The nose of a 12 kg robotic mower rolls on two swivelling casters. Design their wheel.
- The axle is a fixed pin, 7.85 mm across, 38 mm above the ground.
- The fork is 34.8 mm wide inside. Its nearest part above the wheel is 42 mm from the axle.
- Plain flanged bushes are available: 8 mm bore, 10 mm outside, 5.5 mm long with a 1 mm flange.
- Load: 120 N on one wheel, as a shock. Speed 0.5 m/s.
- It rolls on turf, and swivels under load whenever the mower turns on the spot.
- Wet grass, soil and hose water, with no grease.
- 40,000 a year.

Wet soil and no grease suggest plastic throughout. Polypropylene takes up no water, is tough and cheap, and moulds well at this volume.

The radius is 38 mm, as the axle's height asks, which leaves 4 mm to the fork. The tread is 28 mm wide to spread the load on turf, and crowned by 3 mm. The crown eases swivelling on the spot, and it lets the mould part at the middle of the tread with natural draft to both sides.

A 3 mm web with six ribs on each side joins rim and hub. The rim is 2 mm thick at its edges, but the crown brings it to 5.3 mm at the web. This thick ring sets the cooling time, and the tread may sink a little there, which does no harm on turf. The hub is 32.4 mm long. With two 1 mm bush flanges it fills 34.4 of the fork's 34.8 mm.

The bore is moulded small and drilled through to 9.95 mm, so both bushes press in on one line. Under the shock each carries 60 N, or 60 / (8 × 5.5) = 1.4 MPa.

The part in FreeCAD (millimetres):

```python
"""Caster wheel, drawn lying flat: its axle runs along z, and the origin is the middle of the wheel."""

import math
import FreeCAD as App
import Part
from FreeCAD import Vector

WALL = 3  # mouldings
FINE_DRAFT = 0.6  # ribs
SIDES = (1, -1)
CASTER_R = 38
CASTER_W = 28
CASTER_HUB = 32.4
CASTER_BUSH_SEAT = 9.95


def lean(height, angle=FINE_DRAFT):
    return abs(height) * math.tan(math.radians(angle))


def oblong(a, b, t, z):
    """A rectangle along x from a to b, t wide, at height z."""
    return Part.makePolygon([Vector(a, -t / 2, z), Vector(b, -t / 2, z), Vector(b, t / 2, z), Vector(a, t / 2, z), Vector(a, -t / 2, z)])


def rib(a, b, root, tip, t=1.6, angle=FINE_DRAFT):
    """A drafted rib along x from a to b, t thick at its tip."""
    grow = lean(tip - root, angle)
    return Part.makeLoft([oblong(a, b, t, tip), oblong(a - grow, b + grow, t + 2 * grow, root)], True, True)


def caster_wheel():
    half, inner, bore = CASTER_W / 2, CASTER_R - WALL, CASTER_BUSH_SEAT / 2
    tread = Part.Arc(Vector(CASTER_R - 3, 0, -half), Vector(CASTER_R, 0, 0), Vector(CASTER_R - 3, 0, half)).toShape()  # a crowned tread
    points = [(CASTER_R - 3, half), (inner - 2, half), (inner - 2.3, 1.5), (8.3, 1.5), (8, CASTER_HUB / 2), (bore, CASTER_HUB / 2),
        (bore, -CASTER_HUB / 2), (8, -CASTER_HUB / 2), (8.3, -1.5), (inner - 2.3, -1.5), (inner - 2, -half), (CASTER_R - 3, -half)]
    section = Part.makePolygon([Vector(x, 0, z) for x, z in points])
    profile = Part.Face(Part.Wire([tread] + section.Edges))
    wheel = profile.revolve(Vector(0, 0, 0), Vector(0, 0, 1), 360)
    ribs = [rib(7, inner - 1, 0, way * (half - 2)).rotated(Vector(0, 0, 0), Vector(0, 0, 1), a) for a in range(0, 360, 60) for way in SIDES]
    return wheel.multiFuse(ribs).removeSplitter()


result = caster_wheel()
Part.show(result)
```
